We build 1,200 lids a year for a wheeled power-station case that is thrown into vans and stands shut in rain, −10 to 40 °C. From the seam's middle, X points to the latches, Y to the grip end, Z up. The base measures 480 × 764 mm; its 3 mm-high tongue, 2.5 outside that line, presses a 4.5 mm sponge ring that you hold. Two 3 mm hinge pins lie at X −252.5, Z 0, with 20.5 mm gaps for you at Y ±124 and ±164. Four latches, 50 wide and 23 proud, need shielding. Their 4 mm pins sit at Z 21, 7 outside the wall: X 0 on the grip end, Y 0 and ±288 on the side. Standing, up to 140 N, half the weight, rests on you at Y −409. A stay and a magnet screw on at (0, 345, 43) and (112, −24, 43). Match the base's 7 mm padlock eye at (−46, 398). A 0.6 mm steel clip guards your eye: it snaps round it, over two barbs.

The lid is one polypropylene moulding, 59 mm deep with 3.5 mm walls. Moulding forms groove, hinges, ribs and feet in one shot; on a thermoformed shell, hinges and bosses would be added by hand.

The seal's groove is 5 mm wide and 6 deep. The 3 mm tongue leaves the 4.5 mm ring 3 mm of height, a squeeze of a third.

Three pairs of ribs, 7 mm high, cross the lid. Beside the latches they rise to 25 mm, 2 mm beyond the latches' faces, so the ribs take the blows. Another pair guards the latch on the grip end. The latch pins press into 3.9 mm holes through these ribs.

Each hinge knuckle is 19.5 mm long. Windows from above and below, in turn, form its 3.25 mm bore without a side core.

Two hollow feet reach Y −409 and take 140 / 2 = 70 N each. Gusseted bosses under the roof hold the stay and the magnet.

The model, in CadQuery:

```python
"""Lid."""

from math import radians, sqrt, tan
import cadquery as cq

STAND = 409
UP = (0, 0, 1)
RIGHT = (1, 0, 0)
FORE = (0, 1, 0)
SIDES = (-1, 1)
HALF_W, HALF_L = 240, 382
LID_DEPTH = 59
CORNER_R, EDGE_R = 34, 26
DRAFT, LEAST_DRAFT = 1.5, 0.55
WALL = 3.5
ROOT_R, RIB_R, FINE_R = 1, 0.8, 0.5  # inside corners of the mouldings
RIM_W, RIM_H, RIM_WALL, RIM_CHAMFER, RIM_R = 8, 9, 3, 24.5, 6
GROOVE_W, GROOVE_H = RIM_W - RIM_WALL, RIM_H - RIM_WALL
PAIR_PITCH, PAIR_GAP = 288, 56
PAIR_Y = (-PAIR_PITCH, 0, PAIR_PITCH)
RIB_Y = [y + s * PAIR_GAP / 2 for y in PAIR_Y for s in SIDES]
RIB_H = 7
RIB_ROOT = 3.8
RIB_TIP = 2.5
CROSS_RIB_X = 158
GUARD_H = 25
GUARD_FLAT = 11
HASP_X, HASP_R, HASP_HOLE, HASP_T, HASP_EYE = -46, 15, 7, 3, 16
HASP_GAP = 0.8
BARB_X, BARB_Y, BARB_W, BARB_L, BARB_H = 7, -4, 2, 3, 0.5  # from the eye's middle
FOOT_X, FOOT_W, FOOT_REACH, FOOT_WALL = 178, 48, 44, 2.6
BOSS_D, GUSSET_T = 12, 2
GATE_WELL = 5
HINGE_X, HINGE_Y = -(HALF_W + RIM_W + 4.5), PAIR_PITCH / 2
KNUCKLE_R, KNUCKLE_L, KNUCKLE_PITCH, KNUCKLES = 4, 19.5, 20, 5
LID_BORE = 3.25
PIN_SEAT = 3.9
LATCH_OUT = 7
LATCH_Z = 21
LATCH_PIN_L = 60
TOP_SEAT = cq.Location((0, HALF_L, 0), (0, 0, 1), 90)
LATCH_SEATS = [TOP_SEAT, *(cq.Location((HALF_W, y, 0)) for y in PAIR_Y[::-1])]
FLANGE_HOLE = 11
TRAY_Y = (-320, 356)
BULKHEAD_SCREW_X = (-195, 0, 195)
HIGH_SCREWS = [(x, TRAY_Y[1] - FLANGE_HOLE) for x in BULKHEAD_SCREW_X]
REED_AT = (112, -24)
STAY_LID = HIGH_SCREWS[1]
STAY_TOP = 43
LID_BOSSES = [STAY_LID, REED_AT]
LID_PILOT = 3.2


def lean(depth, angle=DRAFT):
    """How far a drafted wall falls back over that depth."""
    return abs(depth) * tan(radians(angle))


def outline(points):
    """A sketch through corners (u, v) or (u, v, radius)."""
    corners = [p[:2] for p in points]
    sketch = cq.Sketch().polygon([*corners, corners[0]])
    for u, v, radius in (p for p in points if len(p) > 2):
        sketch = sketch.vertices(cq.NearestToPointSelector((u, v, 0))).fillet(radius).reset()
    return sketch


def mirrored(half):
    """The corners of one half, followed by those of the other."""
    return [*half, *((-p[0], *p[1:]) for p in half[::-1])]


def both_faces(half):
    return [*half, *((p[0], -p[1], *p[2:]) for p in half[::-1])]


def prism(sketch, plane, half, offset=0):
    """A piece with that profile that runs equally far to both sides of the offset plane."""
    return cq.Workplane(plane).workplane(offset=offset - half).placeSketch(sketch).extrude(2 * half)


def slab(width, length, radius, z0, z1, taper=0, at=(0, 0)):
    """A round-cornered block from z0 to z1 that narrows by the taper on its way."""
    sketch = cq.Sketch().rect(width, length)
    if radius:
        sketch = sketch.vertices().fillet(radius).reset()
    return cq.Workplane("XY", origin=(*at, z0)).placeSketch(sketch).extrude(z1 - z0, taper=taper)


def peg(at, way, d, length, taper=0):
    """A round bar that starts at the point and runs that way."""
    return cq.Workplane(cq.Plane(at, RIGHT, way)).circle(d / 2).extrude(length, taper=taper)


def boss(d, high, gussets=0):
    """A screw boss on Z = 0, with a round root and, if asked for, four gussets that reach so far from it."""
    r = d / 2
    part = turned([(0, -1), (r + 1.5 * ROOT_R, -1), (r + 1.5 * ROOT_R, 0), (r, 0, ROOT_R), (r - lean(high, LEAST_DRAFT), high), (0, high)])
    if gussets:
        profile = outline(mirrored([(r + gussets, -1), (r + gussets - 0.2, 1), (r - 1, 0.8 * high)]))
        gusset = rib(profile, high, GUSSET_T, GUSSET_T - 2 * lean(high, LEAST_DRAFT))
        part = part.union(gusset).union(gusset.rotate((0, 0, 0), (0, 0, 1), 90))
    return part


def turned(profile):
    """A piece of revolution about Z, from corners (r, z)."""
    return cq.Workplane("XZ").placeSketch(outline(profile)).revolve(360, (0, 0, 0), (0, 1, 0))


def tub(inset, depth):
    """The drafted, round-edged body of a shell, from the seam to that Z."""
    return rim(-inset, 0, depth - inset).faces(">Z").edges().fillet(EDGE_R - inset)


def rim(out, z0, z1, taper=DRAFT):
    """A block whose outline runs that far outside the wall at the seam."""
    return slab(2 * (HALF_W + out), 2 * (HALF_L + out), CORNER_R + out, z0, z1, taper)


def flange(out, z0, z1):
    """The like, with mitred corners."""
    x, y, mitre, radius = HALF_W + out, HALF_L + out, RIM_CHAMFER - (RIM_W - out) * (2 - sqrt(2)), RIM_R - RIM_W + out
    sketch = outline(mirrored(both_faces([(x - mitre, -y, radius), (x, mitre - y, radius)])))
    return cq.Workplane("XY", origin=(0, 0, z0)).placeSketch(sketch).extrude(z1 - z0, taper=DRAFT)


def rib(profile, depth, root=RIB_ROOT, tip=RIB_TIP):
    """A rib with that profile in XZ; it thins from the seam to the given Z."""
    section = outline(mirrored([(root / 2, 0), (tip / 2, depth)]))
    return prism(profile, "XZ", root).intersect(prism(section, "YZ", HALF_L))


def knuckle_places(side):
    return [(HINGE_X, s * HINGE_Y + (k - KNUCKLES // 2) * KNUCKLE_PITCH, 0) for s in SIDES for k in range(int(side > 0), KNUCKLES, 2)]


def knuckles(side, bore):
    """Hinge knuckles of one shell. Windows from above and below, in turn, form the bore without a side core."""
    length, root = KNUCKLE_L, -HINGE_X - HALF_W - RIM_W + 1
    web = outline([(-KNUCKLE_R, 0), (root, 0), (root, side * (KNUCKLE_R + 0.5)), (0.5 - KNUCKLE_R, side * KNUCKLE_R, 2)])
    part = peg((0, -length / 2, 0), FORE, 2 * KNUCKLE_R, length).union(prism(web, "XZ", length / 2))
    for k in (-1, 0, 1):
        way = side if k == 0 else -side
        window = outline(mirrored([(bore / 2, 0), (bore / 2 + lean(RIM_H, 3), way * RIM_H)]))
        part = part.cut(prism(window, "XZ", length / 6, k * length / 3))
    part = part.cut(peg((0, -length / 2, 0), FORE, bore, length))
    return [part.translate(at) for at in knuckle_places(side)]


def feet(side):
    """Two feet on the wheel end of one shell, cored from the sole."""
    high, deep = STAND - HALF_L, FOOT_REACH - RIM_H - 3
    inset = FOOT_WALL + lean(high + 2 * WALL, 2)
    foot = (
        slab(FOOT_W, deep, 8, -2 * WALL, high, 2)
        .cut(slab(FOOT_W - 2 * inset, deep - 2 * inset, 8 - inset, high, -2 * WALL, 0.6))
        .rotate((0, 0, 0), (1, 0, 0), 90)
    )
    return [foot.translate((s * FOOT_X, -HALF_L, side * (FOOT_REACH - deep / 2))) for s in SIDES]


def hasp(side):
    """The padlock eye beside the top latch, with two barbs for its guard."""
    root, top = HALF_L + RIM_W - 1, HALF_L + GUARD_H - 1
    plate = outline([(HASP_X + HASP_R - 2, root), (HASP_X + HASP_R - 2, top, 2), (HASP_X - HASP_R + 2, top, 7), (HASP_X - HASP_R - 3, root)])
    part = cq.Workplane("XY", origin=(0, 0, side * HASP_GAP)).placeSketch(plate).extrude(side * HASP_T)
    part = part.cut(peg((HASP_X, HALF_L + HASP_EYE, -RIM_H), UP, HASP_HOLE, 2 * RIM_H))
    barb = [(HALF_L + HASP_EYE + BARB_Y + y, side * (HASP_GAP - z)) for y, z in ((0, 0), (0, BARB_H), (1, BARB_H), (BARB_L, 0))]
    for s in SIDES:
        part = part.union(prism(outline(barb), "YZ", BARB_W / 2, HASP_X + s * BARB_X))
    return part


def body_roots(lid, fittings, body):
    """Where flange, ribs and feet meet the body."""

    def is_root(edge):
        middle = edge.positionAt(0.5)
        if abs(middle.z) <= 1.1:
            return False
        point = cq.Vertex.makeVertex(middle.x, middle.y, middle.z)
        return all(point.distance(piece.val()) < 0.001 for piece in (body, fittings))

    return lid.edges().filter(is_root)


def gate_well(d):
    return turned([(0, 0), (d / 2, 0), (0, 0.3 * d)])


def guard_profile(wall, top, back):
    """A lid's latch guard: it stands out from the wall at X and sweeps over the edge up to the top; back: the other corners."""
    tip, knee, crest = (wall + GUARD_H, 1), (wall + GUARD_H - lean(GUARD_FLAT, 2), GUARD_FLAT), (wall - EDGE_R, top)
    wire = cq.Workplane("XY").polyline([*back, tip, knee]).radiusArc(crest, -2 * EDGE_R - 2).close().val()
    sketch = cq.Sketch().face(wire)
    if len(back) > 2:
        sketch = sketch.vertices(cq.NearestToPointSelector((*back[0], 0))).fillet(EDGE_R + RIB_H).reset()
    return sketch


def lid_moulding():
    top, side, roof = LID_DEPTH + RIB_H, HALF_W + RIB_H, LID_DEPTH - WALL
    groove = flange(GROOVE_W, 0, GROOVE_H).cut(rim(lean(GROOVE_H), GROOVE_H, 0))
    groove = groove.faces(">Z").edges().fillet(FINE_R)

    # flange, three pairs of ribs, the guards of the top latch and the feet, blended into the body
    band = rib(guard_profile(HALF_W, top, [(lean(top) - side, top), (-side, 1), (0, 1)]), top + 1)
    guard = rib(guard_profile(0, LID_DEPTH - 1, [(-EDGE_R - 1, RIM_H), (-EDGE_R, 1)]), LID_DEPTH)
    fittings = flange(RIM_W, 0, RIM_H)
    for y in RIB_Y:
        fittings = fittings.union(band.translate((0, y, 0)))
    for s in SIDES:
        seat = TOP_SEAT * cq.Location((0, s * PAIR_GAP / 2, 0))
        fittings = fittings.union(cq.Workplane(obj=guard.val().moved(seat)))
    for foot in feet(1):
        fittings = fittings.union(foot)
    body = tub(0, LID_DEPTH)
    lid = body_roots(fittings.union(body), fittings, body).fillet(RIB_R)

    # cross ribs
    for s in SIDES:
        for y in PAIR_Y:
            lid = lid.union(slab(RIB_TIP + 0.4, PAIR_GAP, 0, LID_DEPTH - 1, top - 0.5, 2, (s * CROSS_RIB_X, y)))
    lid = (
        lid.edges()
        .filter(lambda e: abs(e.Center().z - LID_DEPTH) < 0.01 and abs(abs(e.Center().x) - CROSS_RIB_X) < RIB_TIP)
        .fillet(FINE_R)
    )
    for piece in [*knuckles(1, LID_BORE), hasp(1)]:
        lid = lid.union(piece)
    lid = lid.cut(tub(WALL, LID_DEPTH)).cut(groove)

    # bosses for the tapping screws of stay and magnet
    hanging = boss(BOSS_D - 2, roof - STAY_TOP, BOSS_D).rotate((0, 0, 0), (1, 0, 0), 180)
    for x, y in LID_BOSSES:
        lid = lid.union(hanging.translate((x, y, roof)))
    for x, y in LID_BOSSES:
        lid = lid.cut(peg((x, y, STAY_TOP), UP, LID_PILOT, roof - STAY_TOP, LEAST_DRAFT))
    return lid


# the sprue's well, and holes for the latch pins
lid = lid_moulding().cut(gate_well(GATE_WELL).translate((0, 0, LID_DEPTH - WALL)))
pin = peg((LATCH_OUT, -LATCH_PIN_L / 2 - 1, LATCH_Z), FORE, PIN_SEAT, LATCH_PIN_L + 2)
for seat in LATCH_SEATS:
    lid = lid.cut(cq.Workplane(obj=pin.val().moved(seat)))

result = lid
```
